- Job: carries a toy robot's turning eye through the face. On one of the two, a paddle struck by a falling ball drives it from inside.
- Datum: the seat of the eye's gear; depths count inward.
- Gear: square socket about 6.1 mm wide and 2.7 deep. Its hub ends at depth 2.7 and may carry a 0.5 mm gate vestige.
- Bush in the ABS face: bore 10.5 mm at the outside, 10.3 at its inner end, which lies at depth 10.8 and is 13.6 mm across.
- Paddle: its hub stands on a face at depth 12.8, with a square socket about 6.1 mm wide and 2.9 deep.
- Each of the two is held by a 2.6 mm thread-forming screw, which enters about 6 mm.
- Loads: turns freely by hand; a child may pull the eye outward with 90 N.
- Dry, no grease. 200,000 a year.

The axle must turn freely in a plain moulded bore, so I choose acetal, which slides on the face's plastic without grease. It is injection moulded and drawn along its axis.

The journal tapers from 10.05 to 9.9 mm for draft, which leaves about 0.3 mm of play at the bush's inner end. A collar of 14 mm, 1.8 thick, stands 0.2 behind the bush. It takes the 90 N pull on the bush's end, a ring of π/4 x (13.6² - 10.3²) = 62 mm², so 1.5 MPa.

Each end has a 6.06 mm square, 2.9 mm proud on the paddle's side. The journal stops at depth 3.4, which leaves 0.7 mm behind the gear's hub for its gate vestige. The gear therefore seats on the square's end.

A 2.15 mm pilot hole, 7.2 deep, enters from each end. Over the length of 15.7 mm that leaves a web of 1.3 between them.

CAD program (build123d, mm):

```python
"""Eye axle. A square at each end, for the gear and for the paddle wheel; its shoulder stands clear of the gear's gate. The gear's seat is z = 0, and the brief's depths run toward -z"""

from build123d import *

DRAFT = 1
FINE = 0.6
PLAY = 0.2
GATE_ROOM = 0.5  # more room at a gate, for its vestige
PILOT = 2.1
DRIVE, DRIVE_HIGH, JOURNAL = 6, 2.9, 10
FACE_X = 22.5
EYE_BUSH = 33
EYE_BACK = FACE_X - 0.3


def outline(*corners):
    """A polygon through corners (x, y), or (x, y, radius) where they are rounded."""
    with BuildSketch() as sketch:
        Polygon(*[c[:2] for c in corners], align=None)
        for x, y, radius in (c for c in corners if len(c) > 2 and c[2]):
            fillet(sketch.vertices().sort_by_distance((x, y, 0))[0], radius)
    return sketch.face()


def slab(x0, x1, y0, y1, radius=0):
    return outline((x0, y0, radius), (x1, y0, radius), (x1, y1, radius), (x0, y1, radius))


def centred(at, length, width, radius=0):
    return slab(at[0] - length / 2, at[0] + length / 2, at[1] - width / 2, at[1] + width / 2, radius)


def disc(at, diameter):
    with BuildSketch() as sketch:
        with Locations(Pos(*at[:2]) * Rot(0, 0, 90)):
            Circle(diameter / 2)
    return sketch.face()


def inset(sketch, amount):
    if not amount:
        return sketch
    if len(sketch.edges()) == 1:
        return disc(tuple(sketch.edge().arc_center), 2 * (sketch.edge().radius - amount))
    with BuildSketch() as smaller:
        add(Face(sketch.outer_wire().offset_2d(-amount, kind=Kind.INTERSECTION)))
    return smaller.face()


def drafted(sketch, root, tip, edge=0, draft=DRAFT, wall=0):
    """The sketch drawn from height root to tip, with draft and a rounded far edge; with wall, the room inside a shell of that thickness."""
    with BuildPart() as feature:
        extrude(inset(sketch, wall), amount=abs(tip - root) - wall, dir=(0, 0, 1), taper=draft)
        if edge > wall:
            fillet(feature.faces().sort_by(Axis.Z)[-1].edges(), edge - wall)
    return Pos(0, 0, root) * (feature.solid() if tip > root else feature.solid().mirror(Plane.XY))


def straight(sketch, z0, z1):
    return drafted(sketch, z0, z1, draft=0)


def pilot(at, mouth, floor):
    return drafted(disc(at, PILOT + 0.05), mouth, floor, draft=FINE)


def pin(at, z0, z1, diameter):
    return straight(disc(at, diameter), z0, z1)


def cut(*features):
    add(list(features), mode=Mode.SUBTRACT)


def square_drive(seat, at=(0, 0)):
    """The square that carries an eye; it ends at height seat."""
    return drafted(centred(at, DRIVE + 0.06, DRIVE + 0.06, 1), seat - DRIVE_HIGH - 0.5, seat)


EYE_AXLE_END = EYE_BACK - EYE_BUSH - PLAY
EYE_COLLAR_END = EYE_AXLE_END - 1.8
PADDLE_SEAT = EYE_COLLAR_END - DRIVE_HIGH

with BuildPart() as axle:
    add([drafted(disc((0, 0), JOURNAL + 0.05), EYE_AXLE_END, -DRIVE_HIGH - GATE_ROOM, draft=FINE), pin((0, 0), EYE_COLLAR_END, EYE_AXLE_END, 14),
         square_drive(0), Rot(180, 0, 0) * square_drive(-PADDLE_SEAT)])
    cut(pilot((0, 0), 0, -7.2), pilot((0, 0), PADDLE_SEAT, PADDLE_SEAT + 7.2))

result = axle.part
```
